A folding drawbar has two side members that join its front cross tube to the swinging arms behind. Design the side member; we need 120 a year.

Measure from the rear face of the cross tube, going back. The cross tube is 57.15 mm high, and the member butts against it. The arm is a 12.7 mm plate that lies flat against the member's inner side, with M10 threads at 200 and 283 mm. The bolts are M10 x 40 with 2.5 mm washers and need 12 mm of thread. Each runs in a round spacer, 15.9 mm outside, that takes the clamping force. A 13 mm hole in the arm at 328 mm must stay open.

Each member carries 640 N of vertical load from the tow ball, 290 mm ahead of the datum, plus the jolts of farm tracks.

The load bends this member in the vertical plane, so it should be tall and narrow. I use 25.4 x 57.15 mm box tube with a 2.5 mm wall, in S355, sawn square, drilled in a jig and powder coated after welding. Its height equals that of the cross tube, so the weld runs all round. Its 25.4 mm width leaves 12.1 mm of each bolt for the arm's thread.

Two 15.9 mm holes go through both sides at 200 and 283 mm for the spacers. They lie at mid-height, where bending is least. Each rim has a 1.5 mm chamfer that holds the spacer's weld; dressed flush, it lets the arm lie flat.

The member is 310 mm long. It ends 27 mm behind the last bolt and clear of the open hole.

At the front bolt, 640 N at 490 mm is 314 N m. On about 5 cm³ that is 63 MPa, which leaves more than five times to yield for jolts.

The part in FreeCAD (millimetres):

```python
"""Drawbar leg, the side member. x runs forward from its rear end to the cross tube at 310; TOW_BOLTS and TOW_LEG_ENDS count forward from the arms' pivot."""

import FreeCAD as App
import Part
from FreeCAD import Vector

TOW = (25.4, 57.15, 2.5)  # w along y, h along z, wall; box corners are two walls in radius
BUSH = 15.875
TOW_BOLTS = (147, 230)
TOW_LEG_ENDS = (120, 430)


def bar(length, w, h, radius):
    box = Part.makeBox(length, w, h, Vector(0, -w / 2, -h / 2))
    corners = [e for e in box.Edges if e.BoundBox.XLength > length / 2]
    return box.makeFillet(radius, corners)


WELD_CHAMFER = 1.5  # takes the weld round each spacer, which is dressed flush

w, h, wall = TOW
length = TOW_LEG_ENDS[1] - TOW_LEG_ENDS[0]
tube = bar(length, w, h, 2 * wall).cut(bar(length, w - 2 * wall, h - 2 * wall, wall))

for bolt in TOW_BOLTS:
    x = bolt - TOW_LEG_ENDS[0]
    tube = tube.cut(Part.makeCylinder(BUSH / 2, w + 2, Vector(x, -w / 2 - 1, 0), Vector(0, 1, 0)))
    for side in (-1, 1):
        at = Vector(x, side * w / 2, 0)
        tube = tube.cut(Part.makeCone(BUSH / 2 + WELD_CHAMFER, BUSH / 2, WELD_CHAMFER, at, Vector(0, -side, 0)))

result = tube
Part.show(result)
```
